Please design the bearing between fork and pin in a hand-moved universal joint. There are four in each joint, so 6,000 a year.

Datum is the inner face of the fork's ear, with outward positive. The ear is 11 mm wide and has a 7.500 to 7.509 mm hole through it, at least 3.78 mm deep at the edge. The bearing goes in from the inside and must stay put without other parts; its outer end may not stand out of the ear.

A hardened 4.97 mm pin turns in it. The pin keeps its full diameter out to +2.95 and ends at +3.45. At -1.05 there is the flat, hardened face of a block, which rubs on the bearing and should have 0.05 mm of clearance.

The load is up to 2,190 N across the pin, reversing, with slow swings. Play on the pin should stay under 0.04 mm. Owners oil it from outside, and dirt is about.

The pin bears over 3.95 mm, so the pressure is 2,190 / (4.97 × 3.95) = 112 MPa. That calls for hard, oiled steel. The wall is about 1.25 mm, and the bush is 100Cr6 hardened through, then ground.

A 10.6 × 1 mm flange sits against the ear, stops the bush moving outward and takes the block's thrust, with the 0.05 mm left between them. The sleeve is 3.75 mm long and ends just inside the ear.

The seat is 7.52 mm, held to -0.001/+0.005, which is 0.010 to 0.025 mm tight in any ear. A 0.2 mm nose at 20 degrees leads it in without shaving the hole. A relief 0.4 mm wide under the flange gives the grinding wheel somewhere to run out.

The 5 mm bore leaves 0.03 mm of play, a little less once pressed. Its 0.4 mm chamfer makes a cup for oil round the pin's end.

The model, in FreeCAD:

```python
"""Bush. Along Z; the flange's shoulder, which bears on the ear, is at z = 0."""

from math import radians, tan

import FreeCAD as App
import Part
from FreeCAD import Vector

BUSH_PRESS = 0.02
LEAD_ANGLE = 20  # of the noses of bushes and pins, which enter their seats without shaving them
END_FLOAT = 0.1  # of each yoke on the block
BLOCK_H = 11  # its height, and its width across the flats
BUSH_BORE = 5
BUSH_SEAT = 7.5
BUSH_END = 10.3  # from the joint's centre
BUSH_MOUTH = 0.4
BUSH_LEAD = 0.2
FLANGE_D = 10.6
FLANGE_T = 1
RELIEF_W, RELIEF_DEPTH = 0.4, 0.1  # grinding relief under the flange
EAR_GAP = BLOCK_H + END_FLOAT + 2 * FLANGE_T
BUSH_LENGTH = BUSH_END - EAR_GAP / 2
LEAD_TAPER = tan(radians(LEAD_ANGLE))

bore, seat, flange, top = BUSH_BORE / 2, (BUSH_SEAT + BUSH_PRESS) / 2, FLANGE_D / 2, BUSH_LENGTH
nose = seat - BUSH_LEAD * LEAD_TAPER
points = [
    (bore, -FLANGE_T), (flange, -FLANGE_T), (flange, 0), (seat - RELIEF_DEPTH, 0),
    (seat - RELIEF_DEPTH, RELIEF_W), (seat, RELIEF_W), (seat, top - BUSH_LEAD), (nose, top),
    (bore + BUSH_MOUTH, top), (bore, top - BUSH_MOUTH),
]
profile = Part.makePolygon([Vector(r, 0, z) for r, z in points + points[:1]])
bush = Part.Face(profile).revolve(Vector(0, 0, 0), Vector(0, 0, 1), 360)

result = bush
Part.show(result)
```
